We need the upper floor of a small two-wheel robot: motors hang below it, electronics stand above. Datum: middle of the wheel axle in plan, x right, y forward, mm.

- **Side plates:** inner faces at x ±30.5, 3 thick. Mortises 8.2 x 3.2 at y -13, 16 and 39; an M3 x 12 screw enters each side at y 28.
- **Motors:** two, flat-topped, along the axle against the underside. M2 clamp screws at (±24.2, ±10.25). Each wheel pushes up with 2 N at x ±41.5 and twists its motor with up to 0.06 N m.
- **Circuit board above:** M2 screws at (±10.25, -39.15) and (±10.25, 17.85).
- **Servo plate:** 3 thick, centred on x 1, rear edge at y 46, with a 3 x 3 tab pointing back.
- **Wires rising:** six of 0.8 a side around (±14, -15); seven of 0.9 between x -22 and -7 at y 44; two of 1.3 near (16.5, 45).

Yearly need: 3,000. Dry rooms.

The motors press up against this plate at its side edges. Each wheel pushes 11 outside the edge, so the clamp screws must hold the motor's inner part up with about 2 × 11 / 6.3 = 3.5 N. That needs a flat underside and accurate holes, which laser-cut 3 mm acrylic gives.

Three tabs on each edge take the wheel forces into the side plates. One M3 screw a side, with its nut in a cross slot, closes the joint.

The full 61 mm width runs from y -24.2 to 46. Behind that the plate narrows to a 28 mm tail, since only the two rear board screws need it there.

Each set of six motor wires gets a 12 x 5 slot with round ends. The front leads rise in two notches open at the front edge, so a lead can be lifted out with its plug on. A third notch takes the servo plate's tab and steadies that plate sideways.

The part in CadQuery (millimetres):

```python
"""Deck."""

import cadquery as cq

T = 3                       # of every plate
PLAY = 0.2                  # of a tab in its mortise
LEAD_IN, RELIEF = 0.5, 0.3  # chamfer of a tab; radius of a mortise's corner reliefs
TAB = 8
M3_HOLE, M2_HOLE = 3.2, 2.2
NUT_SEAT, NUT_SLOT, SCREW_SLOT = 6, (5.7, 2.6), 9.6  # cross slot for an ISO 4032 M3 nut on an M3 x 12 screw
INNER = 30.5                # inner faces of the side plates
BRACKET_X = 24.2
BRACKET_HOLES = 20.5
DECK_TABS, DECK_SCREW = (-13, 16, 39), 28
DECK_REAR, DECK_FRONT, DECK_TAIL, DECK_CLIP = -43.7, 46, 14, -24.2
WIRE_SLOT = (13, -15, 12, 5)  # x, y, length, width
LEAD_NOTCHES = [(-24, -4.5), (12.5, 21)]  # from, to
LEAD_NOTCH_Y = 40
SERVO_X = 21
SERVO_EAR_H = 16
SERVO_EAR_T = 2.5
SERVO_EAR_X = SERVO_X - SERVO_EAR_H
SERVO_PLATE_X = SERVO_EAR_X - SERVO_EAR_T - T
STACK_Y = -41.4
MKR_HOLES = [(x, y) for x in (10.25, -10.25) for y in (2.25, 59.25)]


def both_sides(half):
    """The corners of a right half, followed by those of its mirror image."""
    return half + [(-x, y) for x, y in reversed(half)]


def mortise(length=TAB, width=T):
    return (
        cq.Workplane("XY")
        .rect(length + PLAY, width + PLAY)
        .extrude(T)
        .rarray(length + PLAY - RELIEF, width + PLAY - RELIEF, 2, 2)
        .circle(RELIEF)
        .extrude(T)
    )


def nut_slots(y):
    """The cross slots for screws that enter the right and left edges. The nut slips in freely, and the slot keeps it from turning."""
    screw_x = INNER - SCREW_SLOT / 2
    nut_x = INNER - NUT_SEAT - NUT_SLOT[1] / 2
    return (
        cq.Workplane("XY")
        .pushPoints([(screw_x, y), (-screw_x, y)])
        .rect(SCREW_SLOT, M3_HOLE)
        .extrude(T)
        .pushPoints([(nut_x, y), (-nut_x, y)])
        .rect(NUT_SLOT[1], NUT_SLOT[0])
        .extrude(T)
    )


# each bar ends in a tab on either side
tabs = (
    cq.Workplane("XY")
    .pushPoints([(0, y) for y in DECK_TABS])
    .rect(2 * (INNER + T), TAB)
    .extrude(T)
    .edges("|Z")
    .chamfer(LEAD_IN)
)

x, y, length, width = WIRE_SLOT
plate = (
    cq.Workplane("XY")
    .polyline(both_sides([(DECK_TAIL, DECK_REAR), (INNER, DECK_CLIP), (INNER, DECK_FRONT)]))
    .close()
    .extrude(T)
    .edges("|Z")
    .edges("<Y")
    .fillet(8)
    .union(tabs)
    .cut(nut_slots(DECK_SCREW))
    .faces(">Z")
    .workplane(origin=(0, 0, 0))
    .pushPoints([(hx, hy + STACK_Y) for hx, hy in MKR_HOLES])
    .hole(M2_HOLE)
    .rarray(2 * BRACKET_X, BRACKET_HOLES, 2, 2)
    .hole(M2_HOLE)
    .pushPoints([(x, y), (-x, y)])
    .slot2D(length, width)
    .cutThruAll()
)

for start, end in LEAD_NOTCHES:
    notch = (
        cq.Workplane("XY", origin=(start, LEAD_NOTCH_Y, 0))
        .box(end - start, 10, T, centered=False)
        .edges("|Z")
        .fillet(1.5)
    )
    plate = plate.cut(notch)

# for the servo plate's tab
plate = plate.cut(mortise(T, 2 * T).translate((SERVO_PLATE_X + T / 2, DECK_FRONT, 0)))

result = plate
```
